Beside a survey drone's battery, left and right, stand two plastic guide walls, which need tying together at the top. The same part carries the navigation units and acts as the metal ground plane under the satellite aerial.

Datum is the aircraft's centre, x to the right and y forward. Each wall has two posts, 7 mm square, at x = ±75.5 and y = -30 and 40, with pilot holes for 2.9 mm tapping screws. The units stand on top and take M3 screws from below:
- receiver, 58 x 42 mm, 40 g, at y = 14, screws at x = ±22
- aerial, 60 mm round, 60 g, at y = -48, screws at x = ±22
- compass, 24 x 16 mm, 6 g, at y = -91, screws at x = ±8

The compass must not be disturbed by magnetic metal. Mass matters; 200 a year.

All that stands on it weighs 106 g, so a flat sheet is enough: 1 mm 5052 aluminium, cut by laser. It conducts, as the aerial needs, and doesn't disturb the compass.

Under the aerial and beside its middle the sheet has no windows. It reaches x = ±72.4, some 42 mm past the aerial on each side. At the posts it widens to ±79 to cover their tops. Behind y = -82 it narrows to a tail 28 mm wide, just enough for the compass, which keeps that unit out at the end.

Two windows of 30 x 56 mm flank the receiver, clear of the aerial. They save about 9 g and start 7 mm from its case. Their corners, like the outline's, are rounded. Every hole is 3.4 mm, for the posts' tapping screws as well as the M3 screws, and nothing needs a second operation but deburring and anodising.

The model, in FreeCAD:

```python
"""Bay roof. Ties the guides, carries the compass, and is the ground plane of the survey antenna."""

import math

import FreeCAD as App
import Part
from FreeCAD import Vector

M3_CLEAR = 3.4
SIDES = (1, -1)  # right, left
WINDOW_R = 6
PACK_W = 140
PACK_PLAY = 0.4
GUIDE_X = PACK_W / 2 + PACK_PLAY
GUIDE_T = 2
COLUMN_X = 75.5
COLUMN_W = 7
COLUMNS = (-30, 40)
ROOF_T = 1
ROOF_ENDS = (-82, 46)
COMPASS, COMPASS_Y, COMPASS_SCREW = (24, 16, 7), -91, 8  # on the roof's tail, far from the battery's heavy leads, which leave it at the front
RECEIVER, RECEIVER_Y, RECEIVER_SCREW = (58, 42, 10), 14, 22
AERIAL_Y = -48
AERIAL_SCREW = 22


def outline(corners):
    """A flat face through corners (x, y, radius)."""
    points = [Vector(x, y, 0) for x, y, _ in corners]
    arcs = []
    for i, point in enumerate(points):
        radius = corners[i][2]
        back = (points[i - 1] - point).normalize()
        ahead = (points[(i + 1) % len(points)] - point).normalize()
        half_angle = back.getAngle(ahead) / 2
        reach = radius / math.tan(half_angle)
        middle = (back + ahead).normalize() * (radius / math.sin(half_angle) - radius)
        arcs.append((point + back * reach, point + middle, point + ahead * reach))
    edges = []
    for i, arc in enumerate(arcs):
        edges.append(Part.LineSegment(arcs[i - 1][2], arc[0]).toShape())
        edges.append(Part.Arc(*arc).toShape())
    return Part.Face(Part.Wire(edges))


def both_sides(half):
    """The corners of one half, and their mirror image about the y axis."""
    return [*half, *[(-x, *rest) for x, *rest in reversed(half) if x]]


ROOF_POINTS = [(side * COLUMN_X, y) for side in SIDES for y in COLUMNS]
ROOF_UNIT_POINTS = [(way * x, y) for x, y in ((RECEIVER_SCREW, RECEIVER_Y), (AERIAL_SCREW, AERIAL_Y), (COMPASS_SCREW, COMPASS_Y)) for way in SIDES]

edge, ear, tail = GUIDE_X + GUIDE_T, COLUMN_X + COLUMN_W / 2, COMPASS[0] / 2 + 2
roof = outline(both_sides([(tail, COMPASS_Y - COMPASS[1] / 2, 3), (tail, ROOF_ENDS[0], 6), (edge, ROOF_ENDS[0], 8), (edge, COLUMNS[0] - 14, 10), (ear, COLUMNS[0] - 5, 5), (ear, ROOF_ENDS[1], 4)])).extrude(Vector(0, 0, ROOF_T))

cuts = []
for side in SIDES:
    x, y = side * (RECEIVER[0] / 2 + 22), RECEIVER_Y - 8
    window = outline([(x + dx, y + dy, WINDOW_R) for dx, dy in ((-15, -28), (15, -28), (15, 28), (-15, 28))])
    cuts.append(window.extrude(Vector(0, 0, ROOF_T)))
for x, y in [*ROOF_POINTS, *ROOF_UNIT_POINTS]:
    cuts.append(Part.makeCylinder(M3_CLEAR / 2, ROOF_T, Vector(x, y, 0)))

result = roof.cut(cuts)
Part.show(result)
```
